- Selects paint on a spraying robot's forearm: 800 a year.
- Eight air-operated needle valves. Six (four colours, solvent, air) feed one paint outlet; two (hardener, solvent) feed another. The two fluids must never meet inside.
- Each valve has an M16×1.5 stud 9 mm long, a body 26 mm across, and a needle whose 90° cone seats with its apex 25.5 mm below the body's shoulder.
- Eight supply fittings and two outlet fittings, all M10×1 with 7 mm of thread.
- O-rings for all ports: 1.5 mm cord, 16 and 10 mm inside.
- Mounting: a plate with four M6 nuts at (±68, ±20) from the centre of the block's base.
- An M6 earth stud, 13 mm of thread.
- Paint and solvent at 8 bar; colour changes must flush clean.

Solvents, hardener and constant flushing call for 316 stainless. The block is 160 × 60 × 30 mm, sawn from flat bar, then faced, drilled and tapped from five sides and passivated.

The valves stand in facing pairs on the long sides, so each pair opens through 4 mm holes straight into a gallery between them, with little dead space. Neighbours on the paint side are 30 mm apart, which leaves 4 mm between bodies. The hardener pair stands 36 mm further on.

Two 7 mm galleries are drilled from opposite ends and stop at x = 15 and x = 45. Their ends are over 25 mm apart, with no drilled way between them that a plug would have to close. The earth thread uses that solid place.

Supplies enter from above, 13.5 mm off the middle, into each valve's chamber. Every port has a recess 1.15 mm deep round its thread, which squeezes the 1.5 mm O-ring by 23 % while the fitting seats on metal.

The part in FreeCAD (millimetres):

```python
"""Colour manifold."""

import math
import FreeCAD as App
import Part
from FreeCAD import Vector

X, Y, Z = Vector(1, 0, 0), Vector(0, 1, 0), Vector(0, 0, 1)

# Manifold
LONG, WIDE, HIGH = 160, 60, 30
VALVES = (-48, -18, 12, 48)
PORT = 13.5
SCREWS = [Vector(x, y, 0) for x in (-68, 68) for y in (-20, 20)]

# Valve seat: a cone of 90 degrees, with its apex so deep under the block's side
SEAT_BORE, SEAT_D, SEAT_APEX = 4, 10, 25.5

# each port's O-ring, and its recess round the thread
RING_WIDE, RING_DEEP = 2, 1.15
RECESS = {thread: (thread + 2 * RING_WIDE, RING_DEEP) for thread in (10, 16)}

# 11.5 nominal: 0.01 less keeps the thread's end clear of the supplies, which it would else touch along a line
VALVE_TAP = 11.49


def facing(origin, normal):
    """The placement of a face, with z out of the material."""
    return App.Placement(origin, App.Rotation(Z, normal))


def tapped(d, length, pitch):
    """The steps of a tapped hole: its thread and its core."""
    return [(d, length), (d - pitch, length + 2.5 * pitch)]


def placed(shape, face, at):
    """Copies of a shape at points on a face."""
    return [shape.transformed((face * App.Placement(p, App.Rotation())).toMatrix()) for p in at]


def drill(part, face, at, steps, through=False):
    """Drills stepped holes (diameter, depth) that start on a face."""
    top = 0.01
    points = [Vector(0, 0, top)]
    for d, depth in steps:
        points += [Vector(d / 2, 0, top), Vector(d / 2, 0, -depth)]
        top = -depth
    point = 0 if through else steps[-1][0] / 2 * math.tan(math.radians(20))
    points += [Vector(0, 0, top - point), points[0]]
    cutter = Part.Face(Part.makePolygon(points)).revolve(Vector(0, 0, 0), Z, 360)
    return part.cut(placed(cutter, face, at))


VALVE_FACES = [facing(Vector(0, way * WIDE / 2, HIGH / 2), Y * way) for way in (-1, 1)]
VALVE_ROW = [Vector(x, 0, 0) for x in VALVES]
OUTLET = facing(Vector(-LONG / 2, 0, HIGH / 2), X * -1)
HARDENER_OUTLET = facing(Vector(LONG / 2, 0, HIGH / 2), X)
TOP = facing(Vector(0, 0, HIGH), Z)
CENTRE = [Vector(0, 0, 0)]

part = Part.makeBox(LONG, WIDE, HIGH, Vector(-LONG / 2, -WIDE / 2, 0))

# valves
for face in VALVE_FACES:
    part = drill(part, face, VALVE_ROW, [RECESS[16], (16, VALVE_TAP), (14.5, 20)])

# valve seats
cone = Part.makeCone(0, SEAT_D / 2, SEAT_D / 2, Vector(0, 0, -SEAT_APEX))
for face in VALVE_FACES:
    part = part.cut(placed(cone, face, VALVE_ROW))

# seats, bored from one valve through to the one opposite
part = drill(part, VALVE_FACES[0], [Vector(x, 0, -20) for x in VALVES], [(SEAT_BORE, WIDE - 2 * 20)], through=True)

# outlet
part = drill(part, OUTLET, CENTRE, [RECESS[10]] + tapped(10, 9, 1))

# gallery
part = drill(part, OUTLET, CENTRE, [(7, LONG / 2 + VALVES[2] + 3)])
part = drill(part, HARDENER_OUTLET, CENTRE, [(7, LONG / 2 - VALVES[3] + 3)])

# end
part = drill(part, HARDENER_OUTLET, CENTRE, [RECESS[10]] + tapped(10, 9, 1))

# supplies
supplies = [Vector(x, way * PORT, 0) for way in (-1, 1) for x in VALVES]
part = drill(part, TOP, supplies, [RECESS[10]] + tapped(10, 8.5, 1))

# screws
part = drill(part, TOP, SCREWS, [(6.6, HIGH)], through=True)

# earth, between the galleries
part = drill(part, TOP, [Vector(sum(VALVES[2:]) / 2, 0, 0)], tapped(6, 15, 1))

result = part.removeSplitter()
Part.show(result)
```
